Two plastic half-shells close round the electronics on the back of a wearable robot, and splashing water must stay out of the room between them; 250 sets are built a year, and the shells are opened for service. Heights count from the lower outer edge of that room's wall, widths from its middle: the wall is 90 mm wide and 118.4 mm high outside, 2 mm thick at the sides and 1.8 mm at top and bottom, the closed shells leave a gap of 1.6 mm along it, four screws pass through the room at ±30 mm and heights of 5.7 and 112.7 mm, each in a stop collar of 6.4 mm on a boss of 8.6 mm, and a rubber cable grommet fills 12 mm of the upper wall at the middle.

Stop collars fix the gap at 1.6 mm, so the sheet's thickness alone sets the squeeze. I take 2 mm: 0.4 mm, or 20%, seals without bowing a 2 mm plastic wall. Silicone recovers well after a long time under load, so the gasket can go back in after service.

It is a frame 2 mm wide that covers the wall all round, with R2 in its inner corners. The four screws stand inside the dry room, and water could follow them in. Each therefore gets an eye, 9.6 mm outside with a hole of 6.6 mm, that slips over its collar. The eyes run into the frame, so they need no placing of their own, and they hold the top and bottom of the thin frame in position while the shells close. Its sides run 115 mm without an eye, on a wall no wider than they are, and could slip off it. A few thin dabs of neutral-cure silicone therefore tack them to one shell first.

At the top the frame is cut away over 12 mm, and its ends butt against the grommet. All of it is flat, so it is cut from sheet and needs no mould.

CAD program (build123d, mm):

```python
"""Back gasket. X counts from the wall's middle, Y from the wearer's hip axis: the wall's lower outer edge lies at Y = 92.3."""

from build123d import *

TUBE_D = 20
UPPER_Z = 222
BRACE_D = 18
LOWER_Z = 81
HARNESS_HOLE_D = 12
UNIT_W = 90
UNIT_WALL = 2
SADDLE_X = 30
UNIT_SCREWS = [(x, tube + y) for x in (-SADDLE_X, SADDLE_X) for tube in (LOWER_Z, UPPER_Z) for y in (-17, 17)]
SEAT_FLOAT = 1
UNIT_BOSS_D = 8.6
UNIT_COLLAR_D = 6.4
UNIT_GASKET_T = 2
SEALED = (LOWER_Z + BRACE_D / 2 + SEAT_FLOAT + 1.2, UPPER_Z - TUBE_D / 2 - 1.2)  # the gasket's lower and upper edge
BULKHEADS = (SEALED[0] + UNIT_WALL / 2, SEALED[1] - UNIT_WALL / 2)

with BuildPart() as gasket:
    with BuildSketch():
        with Locations((0, sum(SEALED) / 2)):
            Rectangle(UNIT_W, SEALED[1] - SEALED[0])
            RectangleRounded(UNIT_W - 2 * UNIT_WALL, SEALED[1] - SEALED[0] - 2 * UNIT_WALL, 2, mode=Mode.SUBTRACT)
        with Locations(*[(x, y) for x, y in UNIT_SCREWS if SEALED[0] < y < SEALED[1]]):  # eyes round the screws that pass through the sealed room
            Circle(UNIT_BOSS_D / 2 + 0.5)
            Circle(UNIT_COLLAR_D / 2 + 0.1, mode=Mode.SUBTRACT)
        with Locations((0, BULKHEADS[1])):  # its ends butt against the grommet
            Rectangle(HARNESS_HOLE_D, 2 * UNIT_WALL, mode=Mode.SUBTRACT)
    extrude(amount=UNIT_GASKET_T)

result = gasket.part
```
